- Dark inlay for the right ear of a toy cat; purely visual.
- Datum: the axis of a round hole in the ear's floor, 2.7 mm across and 1.7 mm deep. Seen from the front, x runs right and y up.
- A raised frame surrounds the place. Its outer edge has corners at (−6, 8.5), (11.5, 1.3) and (−3.3, −16.2). Two sides are straight. The side between the last two corners is an arc through (3, −5.7).
- The frame is 1 mm wide and 1.1 mm high, with inner corners of 0.7 mm radius. The floor inside is flat.
- Glue is allowed. A child must not be able to pick the inlay out.
- Indoor use, handled daily.
- 100,000 a year, fitted by hand.

A separate black moulding gives a sharp colour edge without masking or paint. ABS suits injection moulding and bonds well with ordinary plastics adhesive.

The outline follows the frame with 0.1 mm clearance, so the inlay drops in by hand and the gap hardly shows. At 1.4 mm thick it stands 0.3 mm above the frame. Its front edge is rounded by 0.3 mm, which is the whole exposed height, so a fingernail finds no square edge.

A peg 2.6 mm across and 1.5 mm long enters the hole. It places the part while the glue sets and adds bonded area. The peg stops 0.2 mm short of the hole's bottom, which leaves room for glue and lets the flat back rest on the floor.

CAD program (FreeCAD, mm):

```python
"""Right ear centre, drawn as the left one and mirrored.

In the result the axis of the ear's hole, the brief's datum, stands at x = -42, y = 78.
The ear's floor is z = 0.3, and z runs toward the front.
"""

import FreeCAD as App
import Part
from FreeCAD import Vector

EAR_DISH = 0.3
EAR_PEG_D = 2.6
EAR_CENTRE, EAR_CENTRE_T, EAR_CENTRE_PEG = [(48, 86.5), (30.5, 79.3), (39, 72.3), (45.3, 61.8)], 1.4, (42, 78)
EAR_BEAD = 1


def pin(at, d, z0, z1):
    return Part.makeCylinder(d / 2, abs(z1 - z0), Vector(at[0], at[1], min(z0, z1)))


def ear_triangle(inset):
    """The outside of the frame round the ear's centre, or what lies so far inside it."""
    p0, p1, p2, p3 = [Vector(x, y, 0) for x, y in EAR_CENTRE]
    outline = Part.Wire([
        Part.LineSegment(p3, p0).toShape(),
        Part.LineSegment(p0, p1).toShape(),
        Part.Arc(p1, p2, p3).toShape(),
    ])
    # Going in by 1.7 and back out rounds the corners
    return Part.Face(outline).makeOffset2D(-1.7).makeOffset2D(1.7 - inset)


def make_left_ear_centre():
    profile = ear_triangle(EAR_BEAD + 0.1).translated(Vector(0, 0, EAR_DISH))
    centre = profile.extrude(Vector(0, 0, EAR_CENTRE_T))
    top = EAR_DISH + EAR_CENTRE_T
    centre = centre.makeFillet(0.3, [e for e in centre.Edges if e.CenterOfMass.z > top - 0.01])
    peg = pin(EAR_CENTRE_PEG, EAR_PEG_D, EAR_DISH - 1.5, EAR_DISH)
    return centre.fuse(peg).removeSplitter()


part = make_left_ear_centre()

result = part.mirror(Vector(0, 0, 0), Vector(1, 0, 0))
Part.show(result)
```
